A spraying drone's arms are tubes held between two flat, level plates. This part grips the tube there: one lies above it and an identical one below. With six arms, that makes 3,600 a year.

Distances are from the drone's centre, along the arm.
- Tube: 40 mm outside, its axis midway between the plates, whose inner faces are 50 mm apart.
- Upright M4 bolts join the plates at 100 and 140 mm, 24.5 mm to each side of the tube's axis. A fifth, at 100 mm, passes through the tube.
- Load: 140 N of thrust, upward, at 814 mm. The grip must stay tight, and the two plates must bend as one.
- Room: from 85 to 158 mm, and 35 mm to each side of the axis.
- Rain, farm chemicals; every gram is flown.

The thrust levers on the two bolt lines, 40 mm apart: 140 × 674 / 40 = 2.4 kN down at the inner one and 2.5 kN up at the outer. I put a saddle about 10 mm thick on each line. On a 40 mm tube that is 2.5 kN / 400 mm² = 6 MPa, which glass-filled nylon bears.

At 3,600 a year it is injection-moulded. The saddles are cored from the plate side to walls of about 2.4 mm, and saddles and webs taper toward the plate.

Webs on the side bolt lines join the saddles. One web carries a key 14 mm long and the other a matching notch, so two identical halves interlock when one is turned over. The keys stop the halves from sliding along the arm, which makes the plates bend together.

The halves stay 1 mm apart, so the bolts close them on the tube and not on each other.

The part in CadQuery (millimetres):

```python
"""Arm clamp. Two saddles over the tube, which runs along X. The plates' bolts draw two halves together, and their keyed webs pass the arm's bending from plate to plate.
This is the upper half: X = 0 lies 120 mm from the drone's centre, with +X outward, and Z = 0 on the tube's axis."""

import cadquery as cq

M4_CLEAR = 4.5
PLATE_GAP = 50
CLAMP_STATIONS = (100, 140)
CLAMP_T, CLAMP_WIDTH, CLAMP_BOLT_PITCH, CLAMP_GAP, CLAMP_WALL = 10, 59, 49, 1, 2.4
CLAMP_WEB, CLAMP_KEY, CLAMP_KEY_DEPTH, CLAMP_KEY_PLAY = 3.8, 14, 5.5, 0.1
INNER_D = 40
CLAMP_BOLTS = [*((x, s * CLAMP_BOLT_PITCH / 2) for x in CLAMP_STATIONS for s in (1, -1)), (CLAMP_STATIONS[0], 0)]
CLAMP_MIDDLE, CLAMP_SPAN = sum(CLAMP_STATIONS) / 2, CLAMP_STATIONS[1] - CLAMP_STATIONS[0]


def clamp_seat(grow=0.0):
    return cq.Workplane("YZ").circle(INNER_D / 2 + grow).extrude(CLAMP_SPAN, both=True)


def clamp_notch():
    """It takes the key of the other half."""
    return (
        cq.Workplane("XY", origin=(0, -CLAMP_BOLT_PITCH / 2, CLAMP_GAP / 2))
        .rect(CLAMP_KEY + 2 * CLAMP_KEY_PLAY, 2 * CLAMP_WEB)
        .extrude(CLAMP_KEY_DEPTH, taper=3)
    )


def rounded_rects(points, width, length, radius):
    return cq.Sketch().push(points).rect(width, length).reset().vertices().fillet(radius).reset()


saddles, height = [(s * CLAMP_SPAN / 2, 0) for s in (1, -1)], (PLATE_GAP - CLAMP_GAP) / 2
pocket_points = [(x, s * CLAMP_BOLT_PITCH / 4) for x, _ in saddles for s in (1, -1)]
pockets = (
    cq.Workplane("XY", origin=(0, 0, PLATE_GAP / 2))
    .workplane(invert=True)
    .placeSketch(
        rounded_rects(pocket_points, CLAMP_T - 2 * CLAMP_WALL, CLAMP_BOLT_PITCH / 2 - M4_CLEAR - 2 * CLAMP_WALL, 1)
    )
    .extrude(PLATE_GAP / 2, taper=1)
    .cut(clamp_seat(CLAMP_WALL))
)

webs = (
    cq.Workplane("XY", origin=(0, 0, CLAMP_GAP / 2))
    .pushPoints([(0, s * CLAMP_BOLT_PITCH / 2) for s in (1, -1)])
    .rect(CLAMP_SPAN, CLAMP_WEB)
    .extrude(height, taper=1.5)
)
key = (
    cq.Workplane("XY", origin=(0, CLAMP_BOLT_PITCH / 2, CLAMP_GAP / 2))
    .workplane(invert=True)
    .rect(CLAMP_KEY, CLAMP_WEB)
    .extrude(CLAMP_KEY_DEPTH, taper=3)
)
bolts = (
    cq.Workplane("XY")
    .pushPoints([(x - CLAMP_MIDDLE, y) for x, y in CLAMP_BOLTS])
    .circle(2.1)
    .extrude(PLATE_GAP / 2, taper=-0.6)
)
clamp = (
    cq.Workplane("XY", origin=(0, 0, CLAMP_GAP / 2))
    .placeSketch(rounded_rects(saddles, CLAMP_T + 0.4, CLAMP_WIDTH, 4))
    .extrude(height, taper=0.6)
    .union(webs)
    .union(key)
)
for room in (clamp_seat(), clamp_notch(), pockets, bolts):
    clamp = clamp.cut(room)

result = clamp
```
